This is the spine of a round slatted garden tabletop that stands bare in the rain. We need 1,500 a year.

Datum: table centre, top face; y runs along the rail.

- Rim faces at y = ±420. Each has a mortise 24 mm deep, 8 mm high and centred 17 mm down, 80.2 mm wide at the mouth, with corners of 31.5 mm radius. A 6 mm peg rises through it at y = ±432.
- Slats meet both sides with shoulders at x = ±41. Their tongues, 5.8 mm thick and centred 10 mm down, reach in to x = ±31.
- Two bearers cross below at y = ±239.5, 28 mm under the top face. Their 4 mm screws enter 20 mm at x = ±12. A spring strip is screwed on the same way at y = 0.
- Leg heads slide in from +x under the 20 mm slats and must pass beneath the rail.

Loads: 600 N at the middle, or 300 N at the rim's outer edge, y = 500.

On two bearers 479 mm apart, 600 N in the middle bends the rail with 72 N·m; 300 N at the rim, 260 mm beyond a bearer, gives 78 N·m. Teak lasts outdoors unfinished. At 80 x 28 mm, less its grooves and screw pilots, it sees about 8 MPa, low for teak. That thickness also reaches down to the bearers.

It is sawn, then worked on the router in one set-up. The tenons are 7.8 mm thick, for 0.2 mm of play, and their corners follow the round mortises. A 6 mm hole through each takes the peg. Grooves 6 mm high and 10 mm deep run along both edges and leave 1 mm beyond the tongues.

The rail hangs 8 mm below the slats, so its lower edge on the +x side has a 6 mm bevel to lead the leg heads under. Six pilots, 2.8 mm across and 22 mm deep, take the screws and stop 6 mm short of the top face.

The part in CadQuery (millimetres):

```python
"""Centre rail."""

import cadquery as cq

TOP_T = 28
OPENING = 420  # from the centre to the straight inner edge of a rim segment
CENTRE_W = 80
CENTRE_BEVEL = 6  # leads the inner legs' heads on to the centre rail
SLAT_T = 20  # over the bearers the slats are as thick as the rim
FIT = 0.2  # play of a tongue, spline or tenon
GROOVE_W, GROOVE_D = 6, 10
LIP = (SLAT_T - GROOVE_W) / 2
SLOT_R, SLOT_W, SLOT_D = 31.5, 8, 24  # disc-cut slots for the splines and the centre rail
SLOT_Z = -LIP - GROOVE_W - SLOT_W / 2
SLOT_RUN = (SLOT_R**2 - (SLOT_R - SLOT_D) ** 2) ** 0.5  # length over which a slot runs out
MORTISE_FLAT = CENTRE_W + FIT - 2 * SLOT_RUN
LEG_T = 25
OUTER_SPAN = 400  # between the outer legs
PIVOT_GAP = 2  # filled by a spacer washer
BEARER_SPAN = OUTER_SPAN + 2 * (PIVOT_GAP + LEG_T)
PEG_D = 6
TOP_PEG_Y = OPENING + SLOT_D / 2
BEARER_T = 25
BEARER_Y = (BEARER_SPAN + BEARER_T) / 2
RAIL_SCREW_X = 12
PILOT_D = 2.8
PILOT_DEPTH = 22

rail = (
    cq.Workplane("XY")
    .box(CENTRE_W, 2 * OPENING, TOP_T, centered=(True, True, False))
    .translate((0, 0, -TOP_T))
    .faces("<Z")
    .edges(">X")
    .chamfer(CENTRE_BEVEL)
)

# tenons
tenon = (
    cq.Workplane("XY", origin=(0, OPENING + SLOT_D - SLOT_R, SLOT_Z))
    .slot2D(MORTISE_FLAT + 2 * SLOT_R - FIT, 2 * SLOT_R - FIT)
    .extrude((SLOT_W - FIT) / 2, both=True)
    .intersect(
        cq.Workplane("XY", origin=(0, OPENING, SLOT_Z))
        .box(CENTRE_W, SLOT_D, SLOT_W, centered=(True, False, True))
    )
)
rail = rail.union(tenon).union(tenon.mirror("XZ"))

# grooves for the slats
grooves = (
    cq.Workplane("XY", origin=(0, 0, -LIP - GROOVE_W / 2))
    .pushPoints([(-CENTRE_W / 2, 0), (CENTRE_W / 2, 0)])
    .box(2 * GROOVE_D, 2 * OPENING, GROOVE_W)
)
rail = rail.cut(grooves)

pegs = (
    cq.Workplane("XY", origin=(0, 0, -TOP_T))
    .pushPoints([(0, -TOP_PEG_Y), (0, TOP_PEG_Y)])
    .circle(PEG_D / 2)
    .extrude(TOP_T)
)
rail = rail.cut(pegs)

# for the bearers and the catch
pilots = (
    cq.Workplane("XY", origin=(0, 0, -TOP_T))
    .rarray(2 * RAIL_SCREW_X, BEARER_Y, 2, 3)
    .circle(PILOT_D / 2)
    .extrude(PILOT_DEPTH)
)
rail = rail.cut(pilots)

result = rail
```
